This part joins the spinning bell of a drone motor to its two bearings and centres the propeller. Heights are from the underside of the motor's base: 6 mm bearing bores at 0 to 5 and 22 to 27 mm, the bell's 6 mm bore at 30.5 to 40 with an M3 grub screw at 37.2, then a 5 mm thick propeller with a 4 mm centre hole under a 2 mm cap plate with a 4.2 mm hole; below the base a 0.5 mm shim and a DIN 6799 size 5 clip hold it in, with 5.2 mm of free height. It turns at up to 7,400 rpm in spray and pulls upward with 57 N, while the torque goes from bell to propeller by their own screws; 480 a year.

With no torque to carry, the fits decide this shaft. It is turned from 420 stainless, hardened to 50 HRC and ground, because it runs wet and its seats must hold hundredths.

- The journal is 5.99 mm, so it slides through both bearings by hand and no press force crosses the balls.
- The bell's seat is 6.02 mm, a press fit. A groove 5.2 mm across takes the grub screw's point, so a burr there can't score the bell's bore.
- Between them an 8 mm collar, from 27 to 30.5 mm, rests on the upper inner ring and stops the bell.
- A 3.95 mm pilot rises to 46 mm, through the propeller and 1 mm into the cap plate.
- The clip's groove is 5 mm across: 57 N there is 3 MPa.

The lower end stops 2.6 mm below the base, inside the free height.

The part in build123d (millimetres):

```python
"""Motor shaft."""

from build123d import *

LEAD_IN = 0.4
STEM_H = 27
BEARING_BORE = 6
RECESS_Z = 30.5
BOSS_Z = 40
GRUB_Z = 37.2
SHAFT_PRESS = 0.02
JOURNAL = BEARING_BORE - 0.01
COLLAR_D, PILOT_D, PILOT_Z, SHAFT_END, GRUB_GROOVE = 8, 4, 46, -2.6, (5.2, 3.15)
SHIM_T, CLIP_D, CLIP_T, CLIP_GROOVE = 0.5, 5, 0.7, 0.8  # DIN 6799; the shim is picked to take out the end play


def turned(*profile):
    """A solid of revolution about z from (diameter, z) corners."""
    with BuildPart() as solid:
        with BuildSketch(Plane.XZ):
            Polygon(*[(d / 2, z) for d, z in profile], align=None)
        revolve(axis=Axis.Z)
    return solid.part


d, seat, groove, top = JOURNAL, BEARING_BORE + SHAFT_PRESS, GRUB_GROOVE[1] / 2, BOSS_Z - LEAD_IN

result = turned((0, SHAFT_END), (d - 2 * LEAD_IN, SHAFT_END), (d, SHAFT_END + LEAD_IN), (d, -SHIM_T - CLIP_T), (CLIP_D, -SHIM_T - CLIP_T), (CLIP_D, -SHIM_T - CLIP_T + CLIP_GROOVE),
              (d, -SHIM_T - CLIP_T + CLIP_GROOVE), (d, STEM_H), (COLLAR_D, STEM_H), (COLLAR_D, RECESS_Z), (seat, RECESS_Z), (seat, GRUB_Z - groove), (GRUB_GROOVE[0], GRUB_Z - groove),
              (GRUB_GROOVE[0], GRUB_Z + groove), (seat, GRUB_Z + groove), (seat, top - LEAD_IN), (seat - 2 * LEAD_IN, top), (PILOT_D - 0.05, top), (PILOT_D - 0.05, PILOT_Z - LEAD_IN),
              (PILOT_D - 0.05 - 2 * LEAD_IN, PILOT_Z), (0, PILOT_Z))
```
